Design the piece that joins a robot's leg to the servo that turns it about the vertical, and to the crossed roller bearing that carries it. The bearing's inner ring has a 30 mm bore and is 5 mm wide, 0 to 0.075 under; its underside is the datum, z = 0. The servo's horn comes from above: a 28 mm disc with its face at z = 3, a 10 mm pilot 2 mm long and M2.5 threads on a 22 mm circle. The horn slides on its spline and passes only torque. The servo's case begins at z = 6.5. Below the ring lie a clamp disc and the leg's fork, each 2 mm thick with a 10.3 mm bore and four 2.7 mm holes on the same circle. The torque reaches 6 N m and the tilting moment in one-legged standing is about 2 N m; ten are needed a year.

Horn, bearing and fork must share one axis, so this is a turned part, in 6061-T6. The bearing seat, its shoulder and the lower spigot come from one chucking.

To save height, the horn sits inside the bearing, in a 28.2 mm cup. That leaves a wall of 0.9 mm under the 30 mm seat, which the ring supports all round. A 33 mm shoulder, 1 mm thick, grips the ring from above and ends at z = 6, 0.5 mm under the servo's case.

The seat is 30.008 mm across, a light press. It stops 0.15 mm above the ring's underside, more than the ring's width tolerance, so the clamp disc always bears on the ring and not on the hub.

Four through-holes let the horn's screws draw everything together. At 6 N m each passes 6 / (4 × 0.011) = 136 N. A 10 mm spigot reaches down through disc and fork and locates them.

The model, in build123d:

```python
"""Yaw hub. Cups the yaw horn and carries the bearing's inner ring; its spigot locates clamp disc and fork. Z = 0 is the ring's underside."""

from dataclasses import dataclass
from build123d import *

SHEET = 2
CLEAR = {2: 2.2, 2.5: 2.7, 3: 3.2, 4: 4.3}
PILOT_H = 2
BEARING_PRESS = 0.008
LEAD_IN = 0.3


@dataclass(frozen=True)
class Servo:
    """A bus servo: the horn faces +Z, the tail points to -Y, and Z = 0 is the middle of the case."""

    name: str
    width: float
    head: float  # axis to the short end
    tail: float  # axis to the long end
    flange: float  # Z of the mounting faces
    cover: float  # Z of the raised covers
    face: float  # Z of the horn's and the idler's face
    cover_w: float
    cover_end: float
    rail: float  # X of the side holes
    rows: tuple  # their Y
    tail_hole: tuple
    disc: float
    pcd: float
    thread: float  # of the horn's eight holes
    horn_screw: float  # length
    pilot: float
    centre: float  # thread of the idler's screw
    bearing: tuple  # bore, outside, width
    stall: float  # N m at 12 V
    rated: float  # a fifth of stall, as its maker advises for steady work
    rpm: float  # without load at 12 V; torque and speed are 8 % less at the pack's nominal 11.1 V

    @property
    def socket(self):
        """Middle of the floor of the +X bus socket."""
        return (self.rail, (self.rows[1] + self.rows[2]) / 2, 5 - self.flange)

    def side_holes(self, *rows):
        return [(side * self.rail, self.rows[k]) for k in rows for side in (1, -1)]

    def tail_holes(self):
        return [(side * self.tail_hole[0], self.tail_hole[1]) for side in (1, -1)]


LEG = Servo("Leg", 40, 13, 48, 17, 20.5, 24, 28.6, 42, 17.3, (4, -18, -40), (11, -45.3), 28, 22, 2.5, 5, 10, 3, (8, 12, 3.5), 6, 1.2, 63)
HUB_T = 5  # from the hip fork to the yaw horn
YAW_BEARING = (30, 41, 5)
LIP_W, LIP_T = 1.5, 1  # the shoulder that grips its inner ring: wide, thick
NIP = 0.15  # the seat is so much shorter than the inner ring, whose width is 0 / -0.075: the clamp disc bears on the ring alone
YAW_SEAT_L = YAW_BEARING[2] - NIP
HUB_D, HUB_BORE, HUB_CUP, HUB_SOCKET = YAW_BEARING[0] + 2 * LIP_W, 6, LEG.disc + 0.2, (LEG.pilot + 0.1, PILOT_H + 0.1)
UP, DOWN = (Align.CENTER, Align.CENTER, Align.MIN), (Align.CENTER, Align.CENTER, Align.MAX)
CUT = Mode.SUBTRACT

bore, _, width = YAW_BEARING
with BuildPart() as piece:
    with Locations((0, 0, NIP)):
        Cylinder((bore + BEARING_PRESS) / 2, YAW_SEAT_L, align=UP)
        Cylinder(LEG.pilot / 2, 2 * SHEET + NIP, align=DOWN)
    rims = piece.edges().filter_by(GeomType.CIRCLE).group_by(Axis.Z)
    chamfer([*rims[0], max(rims[1], key=lambda rim: rim.radius)], LEAD_IN)
    with Locations((0, 0, width)):
        Cylinder(HUB_D / 2, LIP_T, align=UP)
    with Locations((0, 0, HUB_T - SHEET)):
        Cylinder(HUB_CUP / 2, width, align=UP, mode=CUT)
        CounterBoreHole(HUB_BORE / 2, HUB_SOCKET[0] / 2, HUB_SOCKET[1])
    with PolarLocations(LEG.pcd / 2, 4):
        Hole(CLEAR[2.5] / 2)

result = piece.part
```
